At the end of a small robot arm, this block joins two upright wrist plates to the flat plate that carries the gripper.

Datum: the wrist's pivot axis; x forward, z up.

- The wrist plates' inner faces must be 8.0 mm apart, because metal sleeves set that distance at another pin.
- M3 screws cross both plates at x 21.5, z -7 and z -16.
- The gripper plate is 3 mm thick, with its top at z -30.5. M3 × 10 screws come up through it at x 23 and 34, midway between the wrist plates.
- Keep clear of the pivot sleeve, within 8 mm of the axis; a link above z 15; and a servo ahead of x 43.
- The gripper and its work weigh 50 g each. The work hangs at x 93.
- The hand should look clear. One a year.

The 8.0 mm thickness matters most. Cast acrylic varies too much, so I laser-cut the profile from thicker clear sheet and face it to size. The sleeves and the block then hold the wrist plates parallel.

The foot runs from x 16.5 to 39, 5 mm past the front screw and 4 mm short of the servo's space. The weights pry at the foot with about 0.49 × 64.5 + 0.49 × 21.5 = 42 N mm. Over screws 11 mm apart that is 4 N, so threads cut in the acrylic will do.

Those threads are 9.5 mm deep, and the screws enter 7 mm. The rear threaded hole ends about 3.4 mm below the lower cross hole. The top stops at z -1, and the upper front corner is cut away, as no screw needs it.

CAD program (CadQuery, mm):

```python
"""Wrist block. Faced to thickness, so that the sheet's tolerance stays out of the wrist.
The origin is on the wrist's pivot axis, at the left wrist plate's inner face; x is forward, y is up (the brief's z), and z runs across to the right."""

import cadquery as cq

CLEAR = {2: 2.2, 3: 3.2, 3.5: 3.8, 4: 4.5, 5: 5.5, 6: 6.6, 8: 9, 10: 11}
UPPER_V = 4
WRIST_SCREWS = [(21.5, -7), (21.5, -16)]
GRIPPER_DROP = 30.5
GRIPPER_SCREW_X = (23, 34)

back, front = WRIST_SCREWS[0][0] - 5, GRIPPER_SCREW_X[1] + 5
block = (
    cq.Workplane("XY")
    .polyline([(back, -GRIPPER_DROP), (front, -GRIPPER_DROP), (front, -17), (back + 11, -1), (back, -1)])
    .close()
    .extrude(2 * UPPER_V)
    .edges("|Z and (not <Y)")
    .fillet(2)
    .faces(">Z")
    .workplane(origin=(0, 0, 0))
    .pushPoints(WRIST_SCREWS)
    .hole(CLEAR[3])
    .copyWorkplane(cq.Workplane("XZ", origin=(0, -GRIPPER_DROP, UPPER_V)))
    .pushPoints([(x, 0) for x in GRIPPER_SCREW_X])
    .hole(3, 9.5)
)

result = block
```
